Turning this screw by hand moves a machine table sideways through a fixed range. It must also end the travel at one side.

Datum: the outer flange face of the first bearing bush; positive runs toward the drive.

- Bushes, bore 12.7 mm, at 0 to 25 and 27 to 52 mm; the first flange, 28.5 mm across, takes thrust toward the drive.
- Drive coupling: bore 12.7 mm, mouth at 52.2 mm, 23 mm deep, radial M6 set screw at 63.2 mm.
- Bronze nut, M16 x 2, 27 mm long. Its faces may travel from -77 to -6 mm and must stop there.
- A separate collar, bore 12.7 mm and 16 mm long, ends the travel at -77 mm. A 6 mm cross pin at -85 mm holds it.
- Drive torque up to 14 N m; against a stop this presses nut and stop together with about 7 kN.
- The setting must not creep.
- Yearly need: 12.

The screw is turned in one piece from C45, with a collar 24 mm across and 6 mm thick between thread and journal. One face of the collar stops the nut at -6 mm and the other bears on the bush flange, so no loose part is needed on this side.

A relief 4 mm wide and 13 mm in diameter lets the nut run right up to the collar. At 7 kN it carries 7,000/133 = 53 MPa. The weakest section is at the far end, where the 6 mm pin hole leaves about 53 mm² of the 12.66 mm journal: 132 MPa.

M16 x 2 has a lead angle of 2.5°, below the friction angle of a steel screw in bronze, so the table cannot drive the screw back. The journals have 0.04 mm of play in the bushes. A flat 14 mm long takes the coupling's set screw.

The part in OpenSCAD (millimetres):

```openscad
// Lead screw, along z, which runs toward the drive. The brief's datum, the bush's outer flange face, lies at z = 17.

$fn = 96;

LEAD = 0.5;  // lead-in of seats and shaft ends
PLAY = 0.04;  // running and slip fits, on the diameter
ADJUST = 22;  // each way
WHEEL_SHAFT_D = 12.7;
FLAT_DEPTH = 1;  // flats for set screws
FLAT_L = 14;
FLEX_X = 69.2;
SET_SCREW_X = FLEX_X + 11;
LEAD_D = 16;
LEAD_END = 91;
LEAD_COLLAR = [11, 17];
LEAD_COLLAR_D = 24;
LEAD_RELIEF = [13, 4];  // diameter and width
NUT_L = 27;
NUT_X = LEAD_COLLAR[0] - ADJUST - NUT_L / 2;
STOP_COLLAR_X = NUT_X - NUT_L / 2 - ADJUST;
STOP_COLLAR_L = 16;
LEAD_TIP = STOP_COLLAR_X - STOP_COLLAR_L;
COLLAR_PIN_X = STOP_COLLAR_X - STOP_COLLAR_L / 2;
CROSS_PIN_D = 6;

// A seat for a screw on the +x side of a shaft along z.
module flat(d, z) {
    translate([d / 2 - FLAT_DEPTH, -d, z - FLAT_L / 2])
        cube([d, 2 * d, FLAT_L]);
}

r = LEAD_D / 2;
journal = (WHEEL_SHAFT_D - PLAY) / 2;
collar = LEAD_COLLAR_D / 2;
neck = LEAD_RELIEF[0] / 2;
face = LEAD_COLLAR[0];
back = LEAD_COLLAR[1];

difference() {
    rotate_extrude()
        polygon([
            [0, LEAD_TIP],
            [journal - LEAD, LEAD_TIP],
            [journal, LEAD_TIP + LEAD],
            [journal, STOP_COLLAR_X],
            [r, STOP_COLLAR_X + r - journal],
            [r, face - LEAD_RELIEF[1]],
            [neck, face - LEAD_RELIEF[1]],
            [neck, face],
            [collar, face],
            [collar, back],
            [journal, back],
            [journal, LEAD_END - LEAD],
            [journal - LEAD, LEAD_END],
            [0, LEAD_END]
        ]);

    flat(WHEEL_SHAFT_D, SET_SCREW_X);

    translate([0, 0, COLLAR_PIN_X])
        rotate([0, 90, 0])
            cylinder(d = CROSS_PIN_D, h = LEAD_D, center = true);
}
```
